Design the strip that locks a pool's liner onto the top edge of the wall. The ring has a radius of 3200 mm and is covered by 14 strips, one for every 25.714°, so we need 112,000 a year.

What it goes over: steel wall 0.6 mm, liner film 0.5 mm, and a soft PVC lip, welded to the liner and hooked over the wall's edge, with a 2.5 mm leg on each side of the wall. That is 6.1 mm in all, unsqueezed. The liner must not creep out when water pulls on it.

Above every joint between two strips lies a steel plate. It rests on them and grips an outside width of 8.5 mm, centred on the ring, with folds that reach 14 mm down. The plate also stops the strips from lifting.

The strips are pushed on by hand at about 15 °C and may reach 50 °C in the sun. Chlorinated water splashes them daily.

The strip must squeeze soft film without cutting it, and must not rust. Extruded PVC suits both, and a constant channel section can be extruded, curved to 3200 mm and cut to length.

The plate fixes the outside at 8.5 mm. With 1.5 mm walls the slot is 5.5 mm, 0.6 mm less than the 6.1 mm it goes over. Beside the strip's back the lip's two soft legs give way by that much, about 12% of their 5 mm. That takes about 1 N/mm², under which the strip's own legs, 1.5 mm thick and 14.5 mm long inside, would bend out by over 6 mm. So towards their edges they spread instead, by up to 0.3 mm each, and the grip there is light and eases in the heat. It needn't carry the liner alone: the liner hangs on the wall by its hooked lip, and the strip's legs keep the lip from opening and slipping off. The legs make the channel 16 mm high, so the plate's 14 mm folds end on them, about 2 mm short of their edges.

Heat sets the length. PVC grows about 0.07 mm per metre and kelvin, so 1.43 m grows 3.5 mm over 35 K. Each strip is cut 4 mm shorter than its 1436 mm share of the ring, and neighbours don't push each other off the wall on a hot day.

The model, in CadQuery:

```python
"""Top profile."""

from math import degrees
import cadquery as cq

R = 3200
BAYS = 14
BAY = 360 / BAYS
RAIL_W, RAIL_H = 8.5, 16  # the strip's outside, which the plates grip
PROFILE_T, PROFILE_GAP = 1.5, 4  # its slot is 0.6 narrower than lip, wall and liner together; the gap lets it grow in the sun
PROFILE_ARC = BAY - degrees(PROFILE_GAP / R)
w = RAIL_W
h = RAIL_H
t = PROFILE_T
angle = PROFILE_ARC
legs = -1
r = R

result = (
    cq.Workplane("XZ")
    .polyline([
        (r - w / 2, 0),
        (r + w / 2, 0),
        (r + w / 2, legs * h),
        (r + w / 2 - t, legs * h),
        (r + w / 2 - t, legs * t),
        (r - w / 2 + t, legs * t),
        (r - w / 2 + t, legs * h),
        (r - w / 2, legs * h),
    ])
    .close()
    .revolve(angle, (0, 0, 0), (0, 1, 0))
)
```
